All control electronics of a robot, five of which are built a year, hang on one upright plate that faces a rear service hatch and also stiffens two 20 mm square posts. The posts stand at x = ±110, run from 389 to 970 mm above the floor, and have M5 threads at heights 585, 760 and 935. Three circuit boards of 66 × 96 (holes on 58 × 88) and one of 120 × 96 (112 × 88) need M3 standoffs; six units with two M4 feet each measure, in width × height and foot pitch, 84 × 60 and 96, 46 × 46 and 58, 84 × 70 and 96, 64 × 28 and 76, 64 × 54 and 76, 54 × 36 and 66. The supply comes from below, and the leads to arms and head leave upward.

One flat plate of 240 × 390 × 4 mm in aluminium does both jobs. It covers the full width over both posts, and six screws at three heights tie them into a frame. It weighs about 1 kg.

The layout follows the leads. The three equal boards stand side by side at the top, 70 mm apart, which leaves 4 mm between them, since their leads go up to the arms and head. The larger board comes next. Fuses and the other supply units sit lowest, nearest the incoming supply. The upper edge ends at 955, so 15 mm stays free under the ends of the posts.

Laser cutting places all 34 holes in one run. Sixteen are drilled out to 4.2 mm for press-in standoffs, and twelve are tapped M4, with nearly six turns in 4 mm. Every board and unit can then be changed from the hatch side, without a nut behind the plate.

The model, in CadQuery:

```python
"""Panel. Carries the electronics, and braces the front posts.
Drawn as seen from the hatch, with x to the right; y = 0 is the lower edge, 565 above the floor, and z = 0 the face on the posts."""

import math
import cadquery as cq

CLEAR = {3: 3.4, 4: 4.5, 5: 5.5, 6: 6.6, 8: 9, 10: 11}
UPPER_XY = 110
PANEL_W, PANEL_Z0, PANEL_Z1, PANEL_T, PANEL_SCREWS = 240, 565, 955, 4, (585, 760, 935)
BOARD_INSET = 4
LIMB_BOARD = (66, 96)
CONTROL_BOARD = (120, 96)
LIMB_XS, LIMB_Z, CONTROL_AT = (70, 0, -70), 902, (42, 798)
UNITS = {"Fuse block": ((42, 612), (84, 60, 34)), "Contactor": ((-58, 612), (46, 46, 44)), "Wheel driver": ((42, 705), (84, 70, 24)),
         "Motor fuses": ((-58, 656), (64, 28, 30)), "Amplifier": ((-58, 705), (64, 54, 22)), "Receiver": ((-58, 800), (54, 36, 16))}  # x and height above the floor of its middle; width, height, depth
SIDES = (1, -1)


def sin(a): return math.sin(math.radians(a))


def cos(a): return math.cos(math.radians(a))


def ring(count, r, first=0):
    """Points evenly spaced on a circle."""
    return [(r * cos(first + 360 * k / count), r * sin(first + 360 * k / count)) for k in range(count)]


def corners(w, h, x=0, y=0):
    """The four corners of a rectangle."""
    return [(x + a * w / 2, y + b * h / 2) for a in SIDES for b in SIDES]


def unit_bolts(name):
    return ring(2, UNITS[name][1][0] / 2 + 6)


def board_holes(size):
    return corners(size[0] - 2 * BOARD_INSET, size[1] - 2 * BOARD_INSET)


BOARD_PLACES = [((x, LIMB_Z), LIMB_BOARD) for x in LIMB_XS] + [(CONTROL_AT, CONTROL_BOARD)]
PANEL_STANDOFFS = [(x + u, y + v - PANEL_Z0) for (x, y), size in BOARD_PLACES for u, v in board_holes(size)]
PANEL_TAPS = [(x + u, y + v - PANEL_Z0) for name, ((x, y), _) in UNITS.items() for u, v in unit_bolts(name)]
PANEL_BOLTS = [(s * UPPER_XY, z - PANEL_Z0) for s in SIDES for z in PANEL_SCREWS]

result = (
    cq.Workplane("XY")
    .box(PANEL_W, PANEL_Z1 - PANEL_Z0, PANEL_T, centered=(True, False, False))
    .edges("|Z").fillet(6)
    .faces(">Z").workplane(origin=(0, 0, 0))
    .pushPoints(PANEL_BOLTS).hole(CLEAR[5])
    .pushPoints(PANEL_STANDOFFS).hole(4.2)
    .pushPoints(PANEL_TAPS).hole(4)
)
```
